- Job: keep rain and spray off a satellite receiver with a compass on top of a drone's mast, without blocking its signals. It should also show the pilot from afar which end is the rear, where the mast stands.
- Datum: the upper face of the mast's round dish, which is 69 mm across and 2.5 mm thick.
- The dish has three 3.2 mm holes on a 29 mm radius. Screws come up through them.
- The receiver stands in the middle of the dish: 48 mm across up to 8 mm high, then a 25 x 25 mm antenna up to 12 mm.
- Loads: airflow, vibration and handling.
- Outdoors in sun and splashes.
- Needed: 200 a year.

Signals must pass, so the cap is plastic throughout: sintered PA12 with a 2 mm wall, painted red to mark the rear.

It is 74 mm across, which leaves 0.5 mm round the dish, and its skirt reaches down to the dish's underside so that drips fall clear of the joint. The sides taper to a slightly domed top that sheds water. Inside, the ceiling is 16.5 mm above the dish at the centre, 4.5 mm over the antenna.

Three 6 mm bosses stand on the dish, 2 mm clear of the receiver. Each has a 2.3 mm pilot, 8.5 mm deep, for a 2.9 mm tapping screw from below, so the top has no holes. The bosses join the sloping wall only near their upper ends. Each screw clamps its boss straight onto the dish, so its pull stays out of the wall joint, but the three joints carry all that airflow, vibration and handling put on the cap. Each joint is about 2.3 mm high and 7 mm² in area. In shear that is enough: a push of 50 N on one joint alone gives some 7 MPa, and sintered PA12 bears about 25 MPa. In bending it is not: the same push sideways acts some 9.5 mm above the dish, and where the wall holds the boss upright, up to half its moment, about 240 N mm, falls on the joint. On a section modulus of only some 2 mm³ that is about 120 MPa, and the material bears about 45 MPa. So the bosses must be 13.5 mm high instead of the 10.5 mm drawn, with the same pilots. They still end inside the cap's skin, each joint becomes about 5.3 mm high with a modulus of some 14 mm³, and the same push then gives about 20 MPa.

The model, in FreeCAD:

```python
"""Cap. z = 0 is its lower edge, level with the dish's underside; the dish's upper face is at z = 2.5."""

import math
import FreeCAD as App
import Part
from FreeCAD import Vector

TAPPING_PILOT = 2.3  # for ST2.9 screws
WALL = 2
CAP_D = 74
CAP_TOP_D = 63
CAP_H = 21
DISH_T = 2.5
CAP_SCREW_R = 29


def polar(r, angle):
    """The point r out along a line at that angle."""
    a = math.radians(angle)
    return (r * math.cos(a), r * math.sin(a))


def ring_of(r, count, start=0):
    return [polar(r, start + 360 * k / count) for k in range(count)]


CAP_SCREWS = ring_of(CAP_SCREW_R, 3, 90)


def dome(inset, low):
    apex = Vector(0, 0, CAP_H - inset)
    foot = Vector(CAP_D / 2 - inset, 0, DISH_T)
    rim = Vector(CAP_TOP_D / 2 - inset, 0, CAP_H - 1.5 - inset)
    r = 7 - inset

    # The crown is an arc through the rim, level at the apex
    drop = apex.z - rim.z
    crown_r = (rim.x ** 2 + drop ** 2) / (2 * drop)
    crown_centre = apex - Vector(0, 0, crown_r)

    # The rim's fillet touches the sloping side and the crown from within
    along = (rim - foot).normalize()
    inward = Vector(-along.z, 0, along.x)
    q = foot + inward * r - crown_centre
    b = q.dot(along)
    t = -b + math.sqrt(b ** 2 - q.dot(q) + (crown_r - r) ** 2)
    centre = crown_centre + q + along * t
    side_end = centre - inward * r
    crown_end = crown_centre + (centre - crown_centre) * (crown_r / (crown_r - r))
    fillet_mid = centre + (side_end + crown_end - centre * 2).normalize() * r
    half_angle = math.asin(crown_end.x / crown_r) / 2
    crown_mid = crown_centre + Vector(math.sin(half_angle), 0, math.cos(half_angle)) * crown_r

    lines = Part.makePolygon([apex, Vector(0, 0, low), Vector(foot.x, 0, low), foot, side_end])
    fillet = Part.Arc(side_end, fillet_mid, crown_end).toShape()
    crown = Part.Arc(crown_end, crown_mid, apex).toShape()
    half = Part.Face(Part.Wire(lines.Edges + [fillet, crown]))
    return half.revolve(Vector(0, 0, 0), Vector(0, 0, 1), 360)


cap = dome(0, 0).cut(dome(WALL, -1))
posts = [Part.makeCylinder(3, 10.5, Vector(x, y, DISH_T)) for x, y in CAP_SCREWS]
pilots = [Part.makeCylinder(TAPPING_PILOT / 2, 8.5, Vector(x, y, DISH_T)) for x, y in CAP_SCREWS]
cap = cap.fuse(posts).removeSplitter().cut(pilots)

result = cap
Part.show(result)
```
